- Holds a plastic bumper shell to the chassis of a driverless charger, one at each end.
- Datum: x outward from the frame's end, y from the middle, z from the floor; mm.
- Chassis: a cross member from x = −40 to 0, underside at z = 350, with M6 threads at x = −20, y = 0 and ±110.
- Shell: its flat inner face stands at x = 111 and is to be bonded. Its sloping top passes z = 358 there.
- A camera body behind the shell reaches up to z = 258. A lamp lead comes through at y = 152, z = 282.
- A 180 g sensor hub hangs at x = 50 from two M5 screws at y = ±66.
- Worst load: someone presses down with 100 N on a scanner whose nose is 240 out. It stands on a 3 mm steel plate, 110 wide, that is welded to the back of the front carrier up to z = 312.
- Road spray. 400 a year.

Two flat faces at right angles, one under the cross member and one behind the shell, make an angle: one laser-cut blank of 3 mm S235 with one bend.

- The level leg lies at z = 350 and runs from x = −36 to 111. The upright leg drops to z = 266, 8 clear of the camera.
- It is 280 wide, which stops 8 short of the lamp lead's 8 mm hole and leaves a broad face for the bond.
- The screw line bears the largest moment. The push gives 100 × 0.26 = 26 N m there. With three 6.6 holes the section modulus is 260 × 3² / 6 = 390 mm³, so the stress is 67 MPa.
- The upright leg is stressed most just above the scanner's plate, where the push gives 100 × 0.13 = 13 N m. If only the plate's width of 110 bears it, the modulus is 110 × 3² / 6 = 165 mm³ and the stress 79 MPa, a third of the yield strength of S235.
- The leg's inner edge, 16 behind the screws, bears up against the member. Each screw is pulled with roughly 0.6 kN.
- Two 6.4 holes take press-in M5 nuts for the hub, which can then be changed from below.
- Bare S235 would rust in the spray, so the carrier is painted before the nuts go in, and the front one after the scanner's plate is welded on. The two 6.4 holes are masked, since paint would make them too narrow for the nuts.

The part in CadQuery (millimetres):

```python
"""Bumper carrier. Bonded behind the lamp field of a fascia, screwed under the end cross member."""

import cadquery as cq

DECK = 410
COVER_T = 3
FASCIA_X, LAMP_DEPTH = 122, 8
LAMP_Z = 282
RAIL_H = 60
RAIL_Z = DECK - RAIL_H
CLINCH_HOLE = {5: 6.4, 6: 8.7}

HUB_EARS = [(-66, 0), (66, 0)]
BUMPER_HUB_X = 50
BUMPER_SCREW_YS = (-110, 0, 110)
BUMPER_X, BUMPER_T = FASCIA_X - LAMP_DEPTH - COVER_T, 3

carrier = (
    cq.Workplane("XZ")
    .polyline([
        (BUMPER_X, LAMP_Z - 16),
        (BUMPER_X, RAIL_Z),
        (-36, RAIL_Z),
        (-36, RAIL_Z - BUMPER_T),
        (BUMPER_X - BUMPER_T, RAIL_Z - BUMPER_T),
        (BUMPER_X - BUMPER_T, LAMP_Z - 16),
    ])
    .close()
    .extrude(140, both=True)
    .edges("|Y")
    .edges(cq.selectors.NearestToPointSelector((BUMPER_X, 0, RAIL_Z)))
    .fillet(2 * BUMPER_T)
    .edges("|Y")
    .edges(cq.selectors.NearestToPointSelector((BUMPER_X - BUMPER_T, 0, RAIL_Z - BUMPER_T)))
    .fillet(BUMPER_T)
)

carrier = (
    carrier.copyWorkplane(cq.Workplane("XY", origin=(0, 0, RAIL_Z)))
    .pushPoints([(-20, y) for y in BUMPER_SCREW_YS])
    .hole(6.6, BUMPER_T)
    .copyWorkplane(cq.Workplane("XY", origin=(0, 0, RAIL_Z)))
    .pushPoints([(BUMPER_HUB_X, u) for u, _ in HUB_EARS])
    .hole(CLINCH_HOLE[5], BUMPER_T)
)

result = carrier
```
